- Carries torque from a gearbox, through a hollow swing pivot, to the gears of two wheels.
- Datum: the back of the gear case, with outward positive.
- Gearbox: hollow output of 24 mm bore with an 8 mm keyway, from -159 to -85 mm.
- Pivot: 34 mm bore between gearbox and case.
- Two 6005 bearings (25 × 47 × 12 mm), at 6 to 18 and 41 to 53 mm.
- Two idlers of 31 teeth, module 2.5, 20°, on opposite sides at 61.25 mm from the axis, between 19.1 and 38.9 mm.
- 169 N m peak at up to 112 rpm. If one wheel is blocked, a single idler may take it all.
- It goes in from outside. Grease-lubricated; 80 a year.

The centre distance leaves room for 18 teeth. Their root circle is 38.75 mm across, so a separate gear on a 25 mm seat would have only 3.6 mm of steel over its keyway. I therefore cut the teeth into the shaft itself.

With all the torque on one idler, the tooth force is 169 / 0.0225 = 7.5 kN. Over 20 mm of width that is roughly 490 MPa at the root, which calls for a case-hardening steel. The 16MnCr5 blank is turned, key-seated, hobbed, hardened and ground.

The long end is 24 mm across, just under the bearing seats, so the inner bearing passes over it. Torsion there is 62 MPa before the key seat's notch. A 32 mm key sits 4 mm deep, and its straight flank presses on the shaft with 147 MPa. Shoulders of 31 mm on both sides of the teeth locate the bearings' inner rings.

The model, in CadQuery:

```python
"""Sun shaft."""

from math import acos, cos, degrees, pi, radians, sin, tan
import cadquery as cq


def polar(r, angle):
    return (r * cos(radians(angle)), r * sin(radians(angle)))


SEAT = 0.005
TIGHT = 0.02
MODULE = 2.5
SUN_TEETH = 18
BACKLASH = 0.2
GEAR_W = 20
CARRIER_T = 41
CARRIER_FLOOR = 18
GEAR_Z = CARRIER_FLOOR + 1
KEY_W = 8
KEY_SUNK = 4
HUB_KEY_L = 32
KEY_SEAT_W = KEY_W - 2 * TIGHT  # P9
SHAFT_R = 12.5
SUN_END_R = 12
SUN_END = -140
SUN_KEY_Z = SUN_END + 22


def tip_r(teeth):
    return MODULE * (teeth + 2) / 2


SUN_SECTION = [(0, SUN_END), (SUN_END_R - 1, SUN_END), (SUN_END_R, SUN_END + 1), (SUN_END_R, 4), (SHAFT_R + SEAT, 5),
               (SHAFT_R + SEAT, CARRIER_FLOOR), (15.5, CARRIER_FLOOR), (15.5, CARRIER_T), (SHAFT_R + SEAT, CARRIER_T),
               (SHAFT_R + SEAT, CARRIER_T + 11), (SHAFT_R + SEAT - 1, CARRIER_T + 12), (0, CARRIER_T + 12)]


def gear(teeth, z0, width):
    """Involute teeth, 20 degrees, with a tooth on +x."""
    pitch_r, angle = MODULE * teeth / 2, radians(20)
    base_r, root_r = pitch_r * cos(angle), pitch_r - 1.25 * MODULE

    def half(r):
        roll = acos(min(base_r / r, 1))
        return degrees((pi * MODULE / 2 - BACKLASH) / (2 * pitch_r) + tan(angle) - angle - tan(roll) + roll)

    foot = max(base_r, root_r)
    flank = [foot + (tip_r(teeth) - foot) * f for f in (0, 0.15, 0.35, 0.7, 1)]
    profile = cq.Workplane("XY", origin=(0, 0, z0))
    for k in range(teeth):
        mid = 360 * k / teeth
        up = [polar(r, mid - half(r)) for r in flank]
        down = [polar(r, mid + half(r)) for r in reversed(flank)]
        root = polar(root_r, mid - half(foot))
        profile = profile.lineTo(*root) if k else profile.moveTo(*root)
        profile = (
            profile.lineTo(*up[0])
            .threePointArc(up[1], up[2])
            .threePointArc(up[3], up[4])
            .lineTo(*down[0])
            .threePointArc(down[1], down[2])
            .threePointArc(down[3], down[4])
            .lineTo(*polar(root_r, mid + half(foot)))
        )
    return profile.close().extrude(width)


def key_seat(r, z, length):
    """Cutter for a key seat on the +x side of a shaft."""
    floor = cq.Plane(origin=(r - KEY_SUNK, 0, z), xDir=(0, 0, 1), normal=(1, 0, 0))
    return cq.Workplane(floor).slot2D(length, KEY_SEAT_W).extrude(KEY_SUNK + 0.1)


shaft = (
    cq.Workplane("XZ")
    .polyline(SUN_SECTION)
    .close()
    .revolve(360, (0, 0), (0, 1))
    .union(gear(SUN_TEETH, GEAR_Z, GEAR_W))
    .cut(key_seat(SUN_END_R, SUN_KEY_Z, HUB_KEY_L))
)

result = shaft
```
